Inside a robot's hollow column, 59 mm in bore, a geared motor of 0.77 kg hangs from a round housing; this plate joins the two and takes 6.5 N m of reaction. The housing's skirt is 58 mm outside and 46 mm inside, with four M3 threads on a 52 mm circle at 45 degrees and a notch 18 mm wide at 0 degrees, where two 3.2 mm lines pass at radius 22.8; a coupling turns 2 mm above the skirt's end face. The gearhead, 40 mm across, has a pilot 20 mm wide and 2 mm high, four M3 threads on a 32 mm circle and a shaft 24 mm long, of which at least 15 mm must enter the coupling. Yearly need: 400.

The plate has to put the gearhead on the housing's axis, so it carries both centring fits: a 45.96 mm spigot for the skirt and a 20.04 mm bore for the pilot. It is turned from 6061-T6 bar.

Its thickness trades stiffness against shaft length. At 5 mm, plus the 2 mm up to the coupling, 17 mm of the shaft enters. The spigot is only 1 mm high, which leaves 1 mm under the coupling.

The torque puts 6.5 / (4 × 0.016) = 102 N on each gearhead screw and 62 N on each housing screw, little for M3. The gearhead screws are countersunk from above; the housing screws enter from below. A notch 18 mm wide, starting 21 mm from the axis, continues the skirt's notch for the two lines.

The part in build123d (millimetres):

```python
"""Reach motor plate."""

import math
from dataclasses import dataclass
from build123d import *

EDGE = 0.3  # lead-in and edge break
SLIP = 0.04  # play of a spigot in its seat
CLEARANCE = {2.5: 2.9, 3: 3.4, 4: 4.5, 5: 5.5, 6: 6.6}
COUNTERBORE = {3: 6.5, 4: 8, 5: 9.5}
MOTOR_D = 40
MOTOR_CIRCLE = 32
MOTOR_PILOT = 20
SKIRT_D = 58
SKIRT_BORE = 46
SKIRT_CIRCLE = 52
NOTCH_W = 18
REACH_PLATE_T = 5
FLIP = Rot(180, 0, 0)


def polar(radius, angle):
    return radius * math.cos(math.radians(angle)), radius * math.sin(math.radians(angle))


def circle(diameter, count, start=0, centre=(0, 0)):
    return [(centre[0] + x, centre[1] + y) for x, y in (polar(diameter / 2, start + k * 360 / count) for k in range(count))]


def on_top(z, points):
    return [Pos(x, y, z) for x, y in points]


def under(z, points):
    return [Pos(x, y, z) * FLIP for x, y in points]


@dataclass
class Holes:
    """Like holes. Each place lies on the face, with its z axis pointing out of it."""

    places: list
    d: float
    depth: float  # of the full diameter
    blind: bool = False
    tap: float = 0
    tap_depth: float = 0
    sink: float = 0  # diameter of a 90 degree countersink
    bore: tuple = (0, 0)  # diameter and depth of a counterbore
    reamed: bool = False

    def seats(self, *frames):
        """Where the heads of the screws bear."""
        return [frame * place * Pos(0, 0, -self.bore[1]) for frame in frames or [Pos()] for place in self.places]


def clear(size, places, depth, sunk=False, recess=0):
    return Holes(places, CLEARANCE[size], depth, sink=round(2.24 * size, 2) * sunk, bore=(COUNTERBORE[size], recess) if recess else (0, 0))


def revolved(points):
    """The solid that an outline of (radius, z) sweeps about z."""
    with BuildPart() as part:
        with BuildSketch(Plane.XZ):
            Polygon(*dict.fromkeys(points), align=None)
        revolve(axis=Axis.Z)
    return part.part


def drill(holes):
    for h in holes.values():
        r = h.d / 2
        outer = h.tap / 2 or r
        mouth = [(outer, 0)]
        if h.sink:
            mouth = [(h.sink / 2, 0), (outer, outer - h.sink / 2)]
        if h.bore[1]:
            mouth = [(h.bore[0] / 2, 0), (h.bore[0] / 2, -h.bore[1]), (outer, -h.bore[1])]
        thread = [(outer, -h.tap_depth), (r, -h.tap_depth)] if h.tap and h.blind else []
        end = [(r, -h.depth), (0, -h.depth - 0.3 * h.d)] if h.blind else [(outer, -h.depth), (0, -h.depth)]
        tool = revolved([(0, 0), *mouth, *thread, *end])
        with Locations(*h.places):
            add(tool, mode=Mode.SUBTRACT)


def lathe_outline(outside, inside=(), start=0, lead=None):
    """The outer and inner line of a turned piece as (radius, z), both rising, with every sharp edge broken.
    A step is (diameter, z of its end), a cone (diameter, end diameter, z); lead gives chamfers of another size, or 0 for none, by (diameter, z)."""
    lines = []
    for steps, side in ((outside, 1), (inside, -1)):
        z, points, line = start, [], []
        for step in steps:
            points += [(step[0] / 2, z), (step[-2] / 2, z := step[-1])]
        points = list(dict.fromkeys(points))
        ends = [(p[0] - 5 * side, p[1]) for p in (points[0], points[-1])] if points else [None, None]
        for before, (r, z), after in zip([ends[0], *points], points, [*points[1:], ends[1]]):
            a, b = Vector(before) - Vector(r, z), Vector(after) - Vector(r, z)
            size = (lead or {}).get((2 * r, z), min(EDGE, a.length / 2.5, b.length / 2.5))
            if abs(a.dot(b)) < 1e-9 and side * a.cross(b).Z < 0:
                line += [(round(r + size * v.X / v.length, 4), round(z + size * v.Y / v.length, 4)) for v in (a, b)]
            else:
                line.append((r, z))
        lines.append(line)
    return lines[0], lines[1] or [(0, start), (0, outside[-1][-1])]


def turned(outline):
    return revolved(outline[0] + outline[1][::-1])


REACH_PLATE_OUTLINE = lathe_outline([(SKIRT_D, REACH_PLATE_T), (SKIRT_BORE - SLIP, REACH_PLATE_T + 1)], [(MOTOR_PILOT + SLIP, REACH_PLATE_T + 1)])
REACH_PLATE_HOLES = {
    "housing screws": clear(3, under(0, circle(SKIRT_CIRCLE, 4, 45)), REACH_PLATE_T),
    "gearhead screws": clear(3, on_top(REACH_PLATE_T + 1, circle(MOTOR_CIRCLE, 4)), REACH_PLATE_T + 1, sunk=True),
}

with BuildPart() as part:
    add(turned(REACH_PLATE_OUTLINE))
    with BuildSketch():  # notch for the cables
        with Locations((MOTOR_D / 2 + 1, 0)):
            RectangleRounded(20, NOTCH_W, 3, align=(Align.MIN, Align.CENTER))
    extrude(amount=REACH_PLATE_T + 1, mode=Mode.SUBTRACT)
    drill(REACH_PLATE_HOLES)

result = part.part
```
